Three identical pieces under a wafer cassette let it settle on a tool's three round pins, 12 mm across, and fix its position in every direction.

All heights are above the stage. The underside of the cassette's base, a 5 mm plate, is at 14.3. The pins suit 90 degree grooves whose flanks would meet at 14.5, pointing at a common axis. One pin stands 120 from that axis, the other two 140. The base ends 134 from the axis behind the first pin; at the other two there is room out to 147. A cover lies flat on the base, so nothing may stand up there.

The most heavily loaded pin carries 40 N, and the cassette is set down many times a day without grease. Each piece must keep its place when removed and refitted. Quantity: 1,800 a year.

The flanks would meet 0.2 above the mounting face, inside the base. So I stop the groove at a flat root 2 wide, which leaves 0.8 of metal there. The block is 13.5 high, its lower face 0.8 clear of the stage, and the groove opens to 27.4 in a width of 40.

At 56 long, one block serves all three places. Centred 102 or 118 from the axis, it ends at 130 or 146, inside the room, with the pin 10 or 6 from its outer end. The groove is open at both ends, so a cutter runs straight through.

Screws come down through the base into two blind M3 threads, and two pressed 3 mm dowels bring the block back to its place. All four holes sit off the centre line, under the thick part of the flanks, so none breaks into a running face. I mill it from 6061-T6 flat bar and hard anodise it for the repeated landings.

The part in build123d (millimetres):

```python
"""V-block. It lies on its mounting face, groove up."""

from math import radians, tan
from build123d import *

THREAD_PITCH = {3: 0.5, 4: 0.7}
CORE = {size: size - pitch for size, pitch in THREAD_PITCH.items()}
DOWEL_TIGHT = 2.98
BASE_GROOVE = (13.8, 19)
BASE_T = 5
BASE_Z = BASE_GROOVE[1] - BASE_T  # underside of the base, over the lower edges of the cassette's sides
VEE_L, VEE_W, VEE_H, VEE_CORNER = 56, 40, 13.5, 4
APEX_HEIGHT = 14.5  # over the stage that carries the pins
STAGE_Z = -0.3  # the stage lies 0.3 below those edges
VEE_MOUTH, VEE_ROOT = 2 * (STAGE_Z + APEX_HEIGHT - BASE_Z + VEE_H), 2
VEE_DEPTH = (VEE_MOUTH - VEE_ROOT) / 2
VEE_HOLES = [(15, -10), (-15, 10)]
VEE_TAP = (3, 5.5, 7)
VEE_DOWELS, DOWEL_L, DOWEL_PROUD = [(20, 14), (-20, -14)], 8, 2.5
DOWEL_DEPTH = DOWEL_L - DOWEL_PROUD + 1
UP = (Align.CENTER, Align.CENTER, Align.MIN)


def bore(at, along, d, depth):
    with Locations(Plane(at, z_dir=along)):
        Cylinder(d / 2, depth, align=UP, mode=Mode.SUBTRACT)


def drilled(at, along, d, depth, point=118):
    """A blind hole that ends in the point of its drill."""
    bore(at, along, d, depth)
    with Locations(Plane(at, z_dir=along).offset(depth)):
        Cone(d / 2, 0, d / 2 / tan(radians(point / 2)), align=UP, mode=Mode.SUBTRACT)


def blind_thread(at, along, size, thread_depth, drill_depth):
    bore(at, along, size, thread_depth)
    drilled(at, along, CORE[size], drill_depth)


with BuildPart() as block:
    Box(VEE_L, VEE_W, VEE_H, align=UP)
    chamfer(block.edges().filter_by(Axis.Z), VEE_CORNER)
    with BuildSketch(Plane.YZ), Locations((0, VEE_H - VEE_DEPTH / 2)):
        Trapezoid(VEE_MOUTH, VEE_DEPTH, 45, rotation=180)
    extrude(amount=VEE_L / 2, both=True, mode=Mode.SUBTRACT)
    for x, y in VEE_HOLES:
        blind_thread((x, -y, 0), (0, 0, 1), *VEE_TAP)
    for x, y in VEE_DOWELS:
        drilled((x, -y, 0), (0, 0, 1), DOWEL_TIGHT, DOWEL_DEPTH)

result = block.part
```
